- The grip on a fly reel's crank, held between finger and thumb. It must spin freely on its pin while winding.
- Datum: top of the washer under it, a ring from 8.0 to 9.3 mm diameter that the knob can rest on.
- Pin: 5.4 mm across for the first 1.5 mm above the washer and again for the 1.5 mm below its head; thinner between. The head begins 15.65 mm above the washer and is 6.6 mm across and 1.2 mm high, domed.
- Load: 50 N sideways at mid-length, or 50 N towards the washer.
- Each gram here needs another on the crank's far side.
- Rain, cold mornings, a hot car; oil is unlikely.
- 1,500 a year, with no money for a mould.

Acetal is light, runs dry on brass and turns cleanly from rod, which avoids a mould. It also grows when warm and wet, so the knob has 0.35 mm of play along the pin. The 5.5 mm bore widens with that growth and tightens only in the cold, by under 0.02 mm for 30 °C; its 0.1 mm of play on the pin keeps it free.

The knob is 16.2 mm long. A recess, 6.8 mm wide and 0.9 mm deep, takes in the edge of the pin's head and leaves little but its dome standing out. The body between head and washer is then 15.3 mm.

The base is 9.2 mm across because the washer supports only outside 8 mm. An inward push of 50 N there gives about 3 MPa. Sideways, the two lands carry 50 / (2.65 × 5.4) = 3.5 MPa.

The outside narrows to 8.5 mm near the base and widens to 9.4 mm at the top, so wet fingers do not slip off. The wall at the waist is 1.5 mm. A 1.1 mm radius softens the top edge.

The part in FreeCAD (millimetres):

```python
"""Knob."""

import FreeCAD as App
import Part
from FreeCAD import Vector

KNOB_L, KNOB_BASE_D, KNOB_WAIST_D, KNOB_WAIST_Z, KNOB_TOP_D, KNOB_EDGE_R = 16.2, 9.2, 8.5, 4, 9.4, 1.1
PIN_HEAD_D = 6.6
KNOB_BORE = 5.5
KNOB_RECESS = 0.9
KNOB_PLAY = 0.1

top = Vector(KNOB_TOP_D / 2, 0, KNOB_L)
waist = Vector(KNOB_WAIST_D / 2, 0, KNOB_WAIST_Z)
base = Vector(KNOB_BASE_D / 2, 0, 0)

# The flare to the base is an arc tangent to the side at the waist
side = waist - top
normal = Vector(-side.z, 0, side.x).normalize()
chord = base - waist
flare_r = chord.dot(chord) / (2 * normal.dot(chord))
center = waist + normal * flare_r
middle = center + ((waist + base) * 0.5 - center).normalize() * flare_r

profile = Part.Wire([
    Part.makeLine(Vector(0, 0, KNOB_L), top),
    Part.makeLine(top, waist),
    Part.Arc(waist, middle, base).toShape(),
    Part.makeLine(base, Vector(0, 0, 0)),
    Part.makeLine(Vector(0, 0, 0), Vector(0, 0, KNOB_L)),
])
knob = Part.Face(profile).revolve(Vector(0, 0, 0), Vector(0, 0, 1), 360)

top_edges = [e for e in knob.Edges if e.CenterOfMass.z > KNOB_L - 0.01]
knob = knob.makeFillet(KNOB_EDGE_R, top_edges)

bore = Part.makeCylinder(KNOB_BORE / 2, KNOB_L + 2, Vector(0, 0, -1))
recess = Part.makeCylinder(PIN_HEAD_D / 2 + KNOB_PLAY, KNOB_RECESS + 1, Vector(0, 0, KNOB_L - KNOB_RECESS))
knob = knob.cut(bore).cut(recess)

result = knob
Part.show(result)
```
